A tugger pulls two rows of dollies by a bar that folds up over its deck. Datum: the hinge axis, bar lowered; y rearward, in mm.

- Hinge block, its top 9 over the axis: M6 at x ±10 and ±30, y −18; 8 mm dowels at x ±30, y 15. Any bar must fit any block.
- It passes between cheeks 84 apart as far as y 56, and lands on a 25 pad at y 75.
- A lock bolt reaches over its upper face at y 40, from one side to 30 from the centre line. The lock's height is set to suit.
- Two legs of 2.3 kg each hang at y 222, x 356 to 440, adjustable. Each is held by two M8 screws, 22 apart in y, on a foot of 40 × 56.
- One leg may take the whole pull: 500 N rearward, 232 below the underside.
- Folded by hand, under 150 N at the crossbar.
- At most 1,100 wide; 400 a year.

I cut arm and crossbar as one T from 12 mm plate, so no weld sits at the corner that carries the pull; that corner has a 20 mm radius. The arm is 78 mm wide, 3 mm clear of each cheek, and the lock bolt overlaps it by 9 mm.

The crossbar is 940 × 60 mm. Two parallel slots at each end, 9 mm wide, let the legs slide from 335 to 450 mm. They also make the weakest place: with a leg right out I estimate 225 MPa there, to be proved by a load test. S235 would have hardly any margin left, so the bar is S355.

It weighs 6.5 kg. With the legs, lifting takes about 23 N m, or 104 N at the crossbar.

One dowel hole is reamed to 8 mm. The other is a milled slot, 9 × 8.03 mm, pointing at the first, so small errors in spacing don't matter. Edges are chamfered 0.3 mm for the hands, and the bar is zinc-plated. The dowel hole and its slot are kept free of zinc: a coat of 0.008 mm would narrow them by 0.016 mm, and the dowels would jam.

CAD program (CadQuery, mm):

```python
"""Tow bar. Arm and bar in one, of S355; the slots set the legs to the dollies' spacing. A fall from upright brings 29 J, of which the pad takes over 20. Here z = 0 is the bar's underside, 9 over the hinge axis. The edges' 0.3 chamfer isn't drawn."""

import cadquery as cq

BLOCK_FROM = -28
ARM_W = 78
ARM_R = 20
BAR_T = 12
BAR_W = 60
BAR_SPAN = 940
BAR_Y = 222
ARM_SCREWS, ARM_DOWELS = [(x, -18) for x in (-30, -10, 10, 30)], [(-30, 15), (30, 15)]  # the dowels take the twist when only one row pulls
DOWEL_D = {"Arm dowel": 8, "Ledge dowel": 6}
DOWEL_SLOT_L, DOWEL_SLOT_W = DOWEL_D["Arm dowel"] + 1, DOWEL_D["Arm dowel"] + 0.03  # the arm's second dowel stands in a slot that points to the first, so any bar fits any block
SLOT_FROM, SLOT_TO, SLOT_Y, SLOT_W = 335, 450, 11, 9
CLEAR = {3: 3.4, 4: 4.5, 5: 5.5, 6: 6.6, 8: 9}


def both(size):
    return -size, size


def mirrored(*half):
    """An outline's corners from its half on +x."""
    return [*half, *[(-x, y) for x, y in half[::-1]]]


milled = True

inner_y = BAR_Y - BAR_W / 2
inner_corners = cq.selectors.BoxSelector(
    (-ARM_W / 2 - 1, inner_y - 1, -1), (ARM_W / 2 + 1, inner_y + 1, BAR_T + 1)
)

bar = (
    cq.Workplane("XY")
    .polyline(mirrored((ARM_W / 2, BLOCK_FROM), (ARM_W / 2, inner_y), (BAR_SPAN / 2, inner_y), (BAR_SPAN / 2, BAR_Y + BAR_W / 2)))
    .close()
    .extrude(BAR_T)
)
bar = bar.edges("|Z").edges(inner_corners).fillet(ARM_R)
bar = bar.edges("|Z").edges("<Y").fillet(2)
bar = bar.edges("|Z").edges("<X or >X").fillet(4)

bar = (
    bar.faces(">Z")
    .workplane(origin=(0, 0, BAR_T))
    .pushPoints([(x, BAR_Y + y) for x in both((SLOT_FROM + SLOT_TO) / 2) for y in both(SLOT_Y)])
    .slot2D(SLOT_TO - SLOT_FROM + SLOT_W, SLOT_W)
    .cutThruAll()
    .pushPoints(ARM_SCREWS)
    .hole(CLEAR[6])
    .pushPoints(ARM_DOWELS[:1])
    .hole(DOWEL_D["Arm dowel"])
)
if milled:
    bar = bar.pushPoints(ARM_DOWELS[1:]).slot2D(DOWEL_SLOT_L, DOWEL_SLOT_W).cutThruAll()

result = bar
```
